At the rear of a welding robot's elbow an opening lets a 60 mm square servo motor out for service, and a hose pack enters through the same wall. The opening is 68 mm wide and runs from 22 mm below the hose pack's axis to 95 mm above it; a flat cast face surrounds it, 12 mm wide at the sides, with M4 threads 40 mm to each side of that axis, at 8 mm below and 82 mm above it. The pack, one hose of 22 mm and one of 8, slides in a rubber grommet made for a 40 mm hole in 3 mm sheet. Design the part that closes the opening against spatter and dust and carries the grommet. It bears no other load; 250 a year.

The grommet wants a 40 mm hole in 3 mm sheet, and 3 mm is also stiff enough to lie flat between screws 90 mm apart. So the hatch is one flat laser-cut piece of S235, painted, with no folds or welded rim.

It measures 92 by 130 mm, from 28 below the hose axis to 102 above. That laps the opening by 12 mm at the sides, 6 below and 7 above. The screws sit in the wide side strips, where their 4.5 mm holes keep 3.75 mm of metal on either side. The corners have a 12 mm radius.

The hose hole is on the pack's axis, so it lies well below the plate's middle. Because the grommet lets the hoses slide, a fitter can undo four screws and push the hatch back along the pack. The motor then comes out without the hoses being disconnected.

CAD program (CadQuery, mm):

```python
"""Elbow hatch."""

import cadquery as cq

CLEAR = {3: 3.4, 4: 4.5, 5: 5.5, 6: 6.6, 8: 9, 10: 11, 12: 13.5, 16: 18}
HOSE_HOLE = 40
HATCH_HALF, HATCH_LOW, HATCH_TOP, HATCH_RIM, HATCH_THICK = 46, -28, 102, 12, 3  # lets the J4 motor out

result = (
    cq.Workplane("XY")
    .center(0, (HATCH_TOP + HATCH_LOW) / 2)
    .rect(2 * HATCH_HALF, HATCH_TOP - HATCH_LOW)
    .extrude(HATCH_THICK)
    .edges("|Z")
    .fillet(12)
    .faces(">Z")
    .workplane(origin=(0, 0, HATCH_THICK))
    .hole(HOSE_HOLE)
    .faces(">Z")
    .workplane(origin=(0, (HATCH_TOP + HATCH_LOW) / 2, HATCH_THICK))
    .rarray(2 * HATCH_HALF - HATCH_RIM, HATCH_TOP - HATCH_LOW - 40, 2, 2)
    .hole(CLEAR[4])
)
```
